Drive a rubber track of a panel-washing crawler with up to 20 N m, in water and grit; 400 are needed a year. The track is a 72 mm wide HTD 8M timing belt that must advance 280 mm a turn, with a central row of guide lugs 9 mm wide that reach in to 36 mm from the axis. Taking the track plate's outer face as datum, the belt's middle is at 57 mm, a bearing housing 43 mm across ends at 44 mm, and the shaft has a shoulder at 47 mm followed by a 17 mm seat to 82.5 mm, with a 5 mm key 32 mm long and an M8 end thread for a 24 mm washer.

280 mm a turn at 8 mm pitch means 35 teeth. The wheel is turned from 6061-T6, with the tooth grooves milled and the keyway broached. The grooves are 6 mm wide, so that a cutter long enough to reach the middle of the 68 mm face can make them.

A 75 mm recess on the inner side lets the wheel sit over the bearing housing, which brings the hub close to the bearings; 3 mm remains between housing and hub. The outer recess is 8 mm deep and hides washer and screw. The hub is 36 mm long for the key: 20 N m / 8.5 mm = 2.4 kN, or about 44 MPa on its flank.

The central groove is 10.6 mm wide and its floor is 1 mm below the lugs, so they guide without carrying load. Six 18 mm holes lighten the web and stay outside the washer.

The part in build123d (millimetres):

```python
"""Drive wheel."""

import math
from build123d import *

LEAD_IN = 0.5
TUB_HALF = 200
TRACK_X = 257
DRIVE_TEETH = 35
TRACK_INNER_R = 43.9
TOOTH_R = 43.05
TOOTH_GROOVE = 6  # 0.45 wider than an HTD 8M pulley's, for a cutter that reaches the middle of the wheel
RIDGE_R = 36
GUIDE_W = 10.6
RUN_PLAY = 0.05
WHEEL_W = 68
DRIVE_R = TRACK_INNER_R - RUN_PLAY
WHEEL_IN = TRACK_X - WHEEL_W / 2 - TUB_HALF  # this and the stations below: outward from the track plate
WHEEL_OUT = WHEEL_IN + WHEEL_W
HUB_IN, HUB_OUT, WHEEL_SEAT, WHEEL_RECESS, WEB_HOLE_D, WEB_HOLE_PCD = 47, 83, 17, 75, 18, 43
KEYWAY_DEPTH = 2.3
Z = Vector(0, 0, 1)
UP = (Align.CENTER, Align.CENTER, Align.MIN)


def polar(r, angle):
    return r * math.cos(math.radians(angle)), r * math.sin(math.radians(angle))


def outline(corners):
    """A face through corners (x, y), or (x, y, radius) where they are rounded."""
    points, runs = [Vector(c[0], c[1]) for c in corners], []
    for k, corner in enumerate(corners):
        p = points[k]
        a, b = (points[k - 1] - p).normalized(), (points[(k + 1) % len(points)] - p).normalized()
        radius, half = corner[2] if len(corner) > 2 else 0, math.acos(max(-1, min(1, a.dot(b)))) / 2
        reach = radius / math.tan(half) if radius else 0
        runs.append((p + a * reach, p + (a + b).normalized() * (radius / math.sin(half) - radius) if radius else None, p + b * reach))
    edges = []
    for (start, middle, end), following in zip(runs, runs[1:] + runs[:1]):
        if middle is not None:
            edges.append(Edge.make_three_point_arc(start, middle, end))
        if (following[0] - end).length > 1e-6:
            edges.append(Edge.make_line(end, following[0]))
    return Face(Wire(edges))


def section(profile):
    """The half section (r, z) of a round piece, for revolving about z."""
    return Plane.XZ * outline(profile)


def block(xs, ys, zs, mode=Mode.ADD):
    with Locations(tuple(sum(v) / 2 for v in (xs, ys, zs))):
        Box(*(abs(v[1] - v[0]) for v in (xs, ys, zs)), mode=mode)


def boss(points, along, d, length, mode=Mode.ADD):
    with Locations(*(Plane(p, z_dir=along) for p in points)):
        Cylinder(d / 2, length, align=UP, mode=mode)


def holes(points, along, d, depth):
    boss(points, along, d, depth, Mode.SUBTRACT)


def tread_profile(r, floor):
    """A wheel's rim from its inner face to its outer one, with the groove for the track's guide lugs."""
    middle = (WHEEL_IN + WHEEL_OUT) / 2
    return [(r - 1, WHEEL_IN), (r, WHEEL_IN + 1), (r, middle - GUIDE_W / 2), (floor, middle - GUIDE_W / 2), (floor, middle + GUIDE_W / 2), (r, middle + GUIDE_W / 2), (r, WHEEL_OUT - 1), (r - 1, WHEEL_OUT)]


def seat(r, mouth, floor):
    """Profile of a bore from its chamfered mouth to its floor."""
    return [(r + LEAD_IN, mouth), (r, mouth + math.copysign(LEAD_IN, floor - mouth)), (r, floor)]


DRIVE_WHEEL = [*tread_profile(DRIVE_R, RIDGE_R - 1), (WHEEL_RECESS / 2, WHEEL_OUT), (WHEEL_RECESS / 2, HUB_OUT), (WHEEL_SEAT / 2, HUB_OUT),
               *seat(WHEEL_SEAT / 2, HUB_IN, HUB_OUT)[1::-1], (WHEEL_RECESS / 2, HUB_IN), (WHEEL_RECESS / 2, WHEEL_IN)]
WEB_HOLES = [polar(WEB_HOLE_PCD / 2, 30 + 60 * k) for k in range(6)]

with BuildPart() as wheel:
    revolve(section(DRIVE_WHEEL), Axis.Z)
    with BuildSketch(Plane.XY.offset(WHEEL_IN)):
        with PolarLocations(TOOTH_R, DRIVE_TEETH):
            Circle(TOOTH_GROOVE / 2)
            Rectangle(TOOTH_GROOVE, TOOTH_GROOVE, align=(Align.MIN, Align.CENTER))
    extrude(amount=WHEEL_W, mode=Mode.SUBTRACT)
    holes([(x, y, HUB_IN) for x, y in WEB_HOLES], Z, WEB_HOLE_D, HUB_OUT - HUB_IN)
    block((0, WHEEL_SEAT / 2 + KEYWAY_DEPTH), (-2.5, 2.5), (HUB_IN, HUB_OUT), Mode.SUBTRACT)  # DIN 6885 keyway

result = wheel.part
```
